A flat robot joint's motor turns at up to 1,200 rpm and gives 10 N m at peak; this part takes that torque to three planet gears. They have 36 teeth of module 0.6 and 20°, sit 16.2 mm from the axis and span heights 10.7 to 20.7 mm above the housing's mounting face; the gear ratio calls for 18 teeth here. The rotor's hub has an 8.02 mm hexagonal bore from 22.5 to 29 mm. Ball bearings with 6 mm bores lie at 4.5 to 9.5 mm and 30 to 35 mm. The lower one is already in place when this part is lowered in with the rotor, and no force may pass through its balls. Above 35 mm a magnet holder with a 5 mm bore needs a seat. The teeth run in grease. Plan on 500 a year.

Gear and shaft are one piece, because a 10.8 mm pitch circle leaves no room for a bore and a key. Each planet takes 10 / (3 x 0.0054) = 617 N. Over 10 mm of tooth that is 617 / (10 x 0.6 x 0.31) = 332 MPa at the root, which calls for case-hardened 16MnCr5.

The blank is turned, the hexagon milled and the teeth hobbed; after hardening, the journals are ground in one holding. The teeth are 11 mm long and overlap the planets by 0.5 mm at each end.

The hexagon carries the torque without relying on the bond. Taken as an 8 mm round it sees 16 x 10,000 / (π x 8³) = 99 MPa.

The lower journal is 5.988 mm and slides into its waiting bearing; the upper is 6.006 mm, for a bearing pressed on beforehand. A 4.95 mm stub on top takes the magnet holder.

CAD program (build123d, mm):

```python
"""Sun gear shaft."""

import math
from build123d import *

def polar(r, angle):
    return r * math.cos(math.radians(angle)), r * math.sin(math.radians(angle))


def spaced(count, first=0):
    return [first + k * 360 / count for k in range(count)]


PILOT = 0.015  # a side, off the hexagon's flats
BOND = 0.025  # a side, for retaining compound
SMALL_GRIP = 0.003
SMALL_SLIDE = 0.006  # a side, off the sun shaft's lower journal (f5), which slides into its bearing as the rotor is lowered
MODULE = 0.6
PRESSURE_ANGLE = 20
BACKLASH = 0.02
SUN_TEETH = 18
SUN_FOOT = 10.2
SUN_TOP = 21.2
HEX, HEX_R, HEX_FOOT, HEX_TOP = 8, 4.6, 22.5, 29
SMALL_JOURNAL_R = 3
SMALL_H = 5
SMALL_LOWER_Z = 4.5
SMALL_UPPER_Z = 30
STUB_R = 2.5
STUB_TOP = 36.7
SUN_TIP_R = MODULE * (SUN_TEETH / 2 + 1)
SUN_SHAFT = [
    (0, SMALL_LOWER_Z), (SMALL_JOURNAL_R - SMALL_SLIDE, SMALL_LOWER_Z, 0.4), (SMALL_JOURNAL_R - SMALL_SLIDE, SMALL_LOWER_Z + SMALL_H), (3.9, SMALL_LOWER_Z + SMALL_H),
    (3.9, SUN_FOOT), (SUN_TIP_R, SUN_FOOT, 0.3), (SUN_TIP_R, SUN_TOP, 0.3), (HEX_R, SUN_TOP), (HEX_R, HEX_TOP, 0.4), (3.9, HEX_TOP), (3.9, SMALL_UPPER_Z), (SMALL_JOURNAL_R + SMALL_GRIP, SMALL_UPPER_Z),
    (SMALL_JOURNAL_R + SMALL_GRIP, SMALL_UPPER_Z + SMALL_H, 0.3), (STUB_R - BOND, SMALL_UPPER_Z + SMALL_H), (STUB_R - BOND, STUB_TOP, 0.3), (0, STUB_TOP)]


def corners(outline):
    """The outline's points, with each chamfer laid in."""
    points = []
    for k, (r, z, *chamfer_size) in enumerate(outline):
        if not chamfer_size:
            points.append((r, z))
            continue
        for r1, z1, *_ in (outline[k - 1], outline[(k + 1) % len(outline)]):
            share = chamfer_size[0] / math.hypot(r1 - r, z1 - z)
            points.append((r + (r1 - r) * share, z + (z1 - z) * share))
    return points


def half_section(outline):
    with BuildSketch(Plane.XZ) as sketch:
        with BuildLine():
            Polyline(*corners(outline), close=True)
        make_face()
    return sketch.sketch


def flank(teeth, r, thinned):
    """Half the angle that an involute tooth takes at radius r."""
    pitch_r, alpha = MODULE * teeth / 2, math.radians(PRESSURE_ANGLE)
    roll = math.acos(min(1, pitch_r * math.cos(alpha) / r))
    return math.degrees((math.pi * MODULE / 2 - thinned) / (2 * pitch_r) + math.tan(alpha) - alpha - math.tan(roll) + roll)


def toothed(teeth, root, tip, thinned, z, first=0):
    start = max(root, MODULE * teeth / 2 * math.cos(math.radians(PRESSURE_ANGLE)))
    radii = (start, (start + tip) / 2, tip)
    edges = []
    for a in spaced(teeth, first):
        rising, falling = ([polar(r, a + side * flank(teeth, r, thinned)) for r in radii] for side in (-1, 1))
        foot = flank(teeth, start, thinned)
        edges += [Edge.make_three_point_arc(*rising), Edge.make_three_point_arc(*falling),
                  Edge.make_three_point_arc(rising[-1], polar(tip, a), falling[-1]),
                  Edge.make_three_point_arc(polar(root, a + foot), polar(root, a + 180 / teeth), polar(root, a + 360 / teeth - foot))]
        if start > root:
            edges += [Edge.make_line(polar(root, a + side * foot), polar(start, a + side * foot)) for side in (-1, 1)]
    return Pos(0, 0, z) * Face(Wire.combine(edges)[0])


def tooth_gaps(teeth, z):
    tip = MODULE * (teeth / 2 + 1)
    return Pos(0, 0, z) * Face(Wire.make_circle(tip + 1)) - toothed(teeth, tip - 2.25 * MODULE, tip + 0.05, BACKLASH, z)


with BuildPart() as part:
    revolve(half_section(SUN_SHAFT), Axis.Z)
    extrude(tooth_gaps(SUN_TEETH, SUN_FOOT), SUN_TOP - SUN_FOOT, dir=(0, 0, 1), mode=Mode.SUBTRACT)
    with Locations((0, 0, (HEX_FOOT + HEX_TOP) / 2)), PolarLocations(HEX / 2 + 1 - PILOT, 6, 30):
        Box(2, HEX, HEX_TOP - HEX_FOOT, mode=Mode.SUBTRACT)

result = part.part
```
